- Holds the eight spring contacts of one RJ45 port in line, so that they go into the jack and the board as one unit.
- Datum: x back from the jack's front face, z up from the board.
- Contacts: 0.45 wide, 0.4 thick, pitch 1.02. They arrive from the front at z 12.4, falling 4°, and turn down to the board at x 12.2 and 14.7 in turn.
- Bay in the housing, entered from above: starts at x 11.4, 10.8 wide; above shelves at z 10.7 it is 12.0 wide. Film closes it at z 13.25.
- Behind: an earthed metal wall at x 15.55. Isolation 1.5 kV, by solid insulation.
- In front, between z 1.8 and 6.6, a latched plug's nose reaches x 11.33 and, if pushed further, may press with 20 N.
- 0 to 55 °C, UL 94 V-0.
- 400,000 a year.

Threading eight bent contacts into a finished block would be slow and would leave them loose, so the block is moulded round them. The plastic is glass-filled PBT, V-0.

The mould parts at z 12.43, where the contacts leave the front face, and the sides have 0.5° of draft from there. The body is 10.6 mm wide and the head 11.8 mm, so the head rests about 0.5 mm on each shelf of the 10.8 mm bay.

The front face stands at x 11.45. That leaves room for the nose and about 0.5 mm of plastic before the first row of tails; the rear row has as much toward the earthed wall. A core 1.25 x 8.6 mm and 9 mm deep, open downward, splits the block into two walls about 1.3 mm thick and stays 0.4 mm from the tails.

If a nose pushes with 20 N, eight tails of 0.18 mm² see 20 / 1.44 = 14 MPa of shear.

The model, in CadQuery:

```python
"""Contact carrier. Moulded over the tails of one port's contacts; its head rides on the housing's shelves"""

from math import cos, radians, tan
import cadquery as cq

JACK_L = 15.75
JACK_H = 13.65
DRAFT = 0.5
FILM_T = 0.2
CARRIER_X, HEAD_W, CARRIER_W, CARRIER_CORE, SHELF_Z, PLAY = 11.45, 11.8, 10.6, (1.25, 8.6, 9), 10.7, 0.1
CONTACT_W, CONTACT_T, CONTACT_R, CONTACT_PITCH = 0.45, 0.4, 0.8, 1.02
HOOK_X, HOOK_TOP = 3.2, 13.2
RUN_ANGLE = 4
TAIL_X, TAIL_L = (12.2, 14.7), 2.6  # the tails keep the beams' pitch and don't fan out
SHIELD_T = 0.2
CONTACTS = [(3.5 - n) * CONTACT_PITCH for n in range(8)]
ROOF_Z = JACK_H - SHIELD_T
HOUSING_H = ROOF_Z - FILM_T
HOUSING_L = JACK_L - 2 * SHIELD_T - PLAY
HOUSING_END = SHIELD_T + HOUSING_L
HOOK_R = CONTACT_R + CONTACT_T / 2
HOOK_Z = HOOK_TOP - CONTACT_T / 2 - HOOK_R


def run_z(x):
    """The middle of a contact's upper run, which falls from the hook to the carrier."""
    return HOOK_Z + HOOK_R / cos(radians(RUN_ANGLE)) - (x - HOOK_X) * tan(radians(RUN_ANGLE))


def contact(tail_x):
    """Tail and upper run."""
    half = CONTACT_T / 2
    rise = half / cos(radians(RUN_ANGLE))
    outer = (tail_x + half, run_z(tail_x + half) + rise)
    inner = (tail_x - half, run_z(tail_x - half) - rise)
    return (
        cq.Workplane("XZ")
        .polyline([
            (HOOK_X, run_z(HOOK_X) - rise),
            inner,
            (tail_x - half, -TAIL_L),
            (tail_x + half, -TAIL_L),
            outer,
            (HOOK_X, run_z(HOOK_X) + rise),
        ])
        .close()
        .extrude(CONTACT_W / 2, both=True)
        .edges(cq.selectors.NearestToPointSelector((outer[0], 0, outer[1])))
        .fillet(CONTACT_R + CONTACT_T)
        .edges(cq.selectors.NearestToPointSelector((inner[0], 0, inner[1])))
        .fillet(CONTACT_R)
    )


def block(width, start, end):
    """A drafted block of the carrier, widest at its start."""
    return (
        cq.Workplane("XY", origin=((CARRIER_X + HOUSING_END) / 2, 0, start))
        .rect(HOUSING_END - CARRIER_X, width)
        .extrude(end - start, taper=DRAFT)
    )


parting = run_z(CARRIER_X)
carrier = (
    block(HEAD_W, parting, HOUSING_H)
    .union(block(HEAD_W, parting, SHELF_Z))
    .union(block(CARRIER_W, SHELF_Z, 0))
)

core = (
    cq.Workplane("XY", origin=(sum(TAIL_X) / 2, 0, 0))
    .placeSketch(cq.Sketch().rect(*CARRIER_CORE[:2]).vertices().fillet(0.4))
    .extrude(CARRIER_CORE[2], taper=DRAFT)
)
carrier = carrier.cut(core)

for n, y in enumerate(CONTACTS):
    carrier = carrier.cut(contact(TAIL_X[n % 2]).translate((0, y, 0)))

result = carrier
```
